- Carries the tyre of a driven wheel on a 165 kg indoor robot and joins it to a gearmotor.
- Datum: the gearmotor's output face, Ø50 mm.
- That face has a centring spigot of Ø19.97 × 4 mm and six M6 threads on a 36 mm circle. They take screws up to 11 mm deep.
- The polyurethane tyre is bonded on. It has a 130.12 mm bore, is 40 mm wide and starts level with the output face.
- A body panel runs 9.5 mm outside the tyre, so nothing may stick out past the tyre.
- Torque is 23 Nm running and 60 Nm peak. The tyre carries 480 N when driving and up to 1.5 kN when parked.
- Worn wheels are exchanged from outside, with the panel off.
- Needed: 200 a year.

Everything about this hub is round, so it is turned from 6061 bar and drilled. A casting would need a pattern and still have to be turned.

The rim is Ø130 × 40 mm, which gives the tyre its full width of bond with 0.06 mm of glue all round. Behind the glue it is 7 mm thick. An 8 mm web lies at the inner end, flat on the gearmotor, with a 20 mm bore on the spigot. The spigot centres the wheel, and the screws only clamp.

With the web at that end, the outer 32 mm of the hub is an open cup. The six M6 screw heads sit inside it, clear of the panel and straight in front of a driver. M6 × 16 screws leave 8 mm in the gearmotor's threads. At peak, 60 Nm on an 18 mm radius is 556 N for each screw, which the clamped faces carry by friction.

CAD program (build123d, mm):

```python
"""Wheel hub."""

from functools import cache
from build123d import *

CLEAR = {2: 2.4, 2.5: 2.9, 3: 3.4, 4: 4.5, 5: 5.5, 6: 6.6, 8: 9}
LEAD = 0.5  # lead-in chamfer
WHEEL_Y = (222, 262)
HUB_D = 130
WHEEL_SCREWS = (6, 16, 6, 36)


def ring(count, circle, z=0, start=0):
    """Places on a bolt circle."""
    return [Rot(0, 0, start + 360 * k / count) * Pos(circle / 2, 0, z) for k in range(count)]


def outline(points, plane=Plane.XY):
    """A sketch through corners (x, y) or (x, y, radius)."""
    with BuildSketch(plane) as sketch:
        area = sum(a[0] * b[1] - b[0] * a[1] for a, b in zip(points, [*points[1:], points[0]]))
        Polygon(*[p[:2] for p in points][:: 1 if area > 0 else -1], align=None)
        for x, y, *r in points:
            if r and r[0]:
                fillet(sketch.vertices().sort_by_distance((x, y, 0))[0], r[0])
    return sketch.sketch


def half_section(points):
    """The sketch of a turned piece, through corners (diameter, z) or (diameter, z, chamfer)."""
    corners, plain = [], [Vector(p[0] / 2, p[1]) for p in points]
    for k, (p, here) in enumerate(zip(points, plain)):
        sides = (plain[k - 1], plain[(k + 1) % len(plain)])
        corners += [here + (side - here).normalized() * p[2] for side in sides] if len(p) > 2 else [here]
    return outline([(c.X, c.Y) for c in corners], Plane.XZ)


@cache
def turned(*points):
    with BuildPart() as part:
        revolve(half_section(points), Axis.Z)
    return part.part


def through(d, depth):
    return turned((0, 0), (d, 0), (d, -depth), (0, -depth))


def cut(tool, places):
    """A pattern of holes in the piece that is being built."""
    add([place * tool for place in places], mode=Mode.SUBTRACT)


HUB_WEB, HUB_PILOT = 8, 20

wide, (m, _, count, circle) = WHEEL_Y[1] - WHEEL_Y[0], WHEEL_SCREWS
with BuildPart() as part:
    revolve(half_section([(HUB_PILOT, 0, LEAD), (HUB_D, 0, 1), (HUB_D, wide, 1), (HUB_D - 14, wide, 1), (HUB_D - 14, HUB_WEB), (HUB_PILOT, HUB_WEB)]), Axis.Z)
    cut(through(CLEAR[m], HUB_WEB), ring(count, circle, HUB_WEB))

result = part.part
```
